Inside the root of a tying head, two of these parts stand upright between a floor and a top plate 130 mm apart, square against a rear wall, and anchor the cylinders that move the head's jaws and arms. On the outer face, with its middle 46 mm above the floor, an ear's foot 145 mm long runs from 87 to 232 mm ahead of the wall, and a jaw cylinder pushes on it with 17.6 kN at 51° to the face, the thrust passing near the middle of the foot; on the inner face an arm cylinder's ear sits in the corner with the wall. Machines are built at six a year, so 12 are needed, for outdoor use.

The jaw cylinder's push has 17.6 × sin 51° = 13.7 kN square to the face, and that bends the rib between floor and top.

Taken as hinged at both edges, a strip as long as the ear's foot, loaded 46 mm from the floor and 84 mm from the top, carries 13.7 × 46 × 84 / 130 = 407 N m. With 15 mm of plate the stress is 75 MPa; with 8 mm it would be 263 MPa, too much for a welded part that is loaded at every tree. So I choose 15 mm S355.

The height of 130 mm fills the gap, for welds along both long edges. The length of 240 mm runs from the wall to 8 mm past the ear's foot, which leaves room for the weld round its end.

Everything else is welded on, so the rib is a plain laser-cut rectangle without holes, the same for left and right.

The part in CadQuery (millimetres):

```python
"""Root rib, drawn lying flat about its middle: x points to the rear wall, y up to the top plate."""

import cadquery as cq

RING_R = (615, 805)
ROOT_T = 8
ROOT_GAP = 130
ROOT_RIB_T = 15  # the ribs anchor all four cylinders
JAW_RAM_X = 595

ROOT_RIB_L = RING_R[1] - ROOT_T - JAW_RAM_X + 38


def make_root_rib():
    return cq.Workplane("XY").box(ROOT_RIB_L, ROOT_GAP, ROOT_RIB_T)


result = make_root_rib()
```
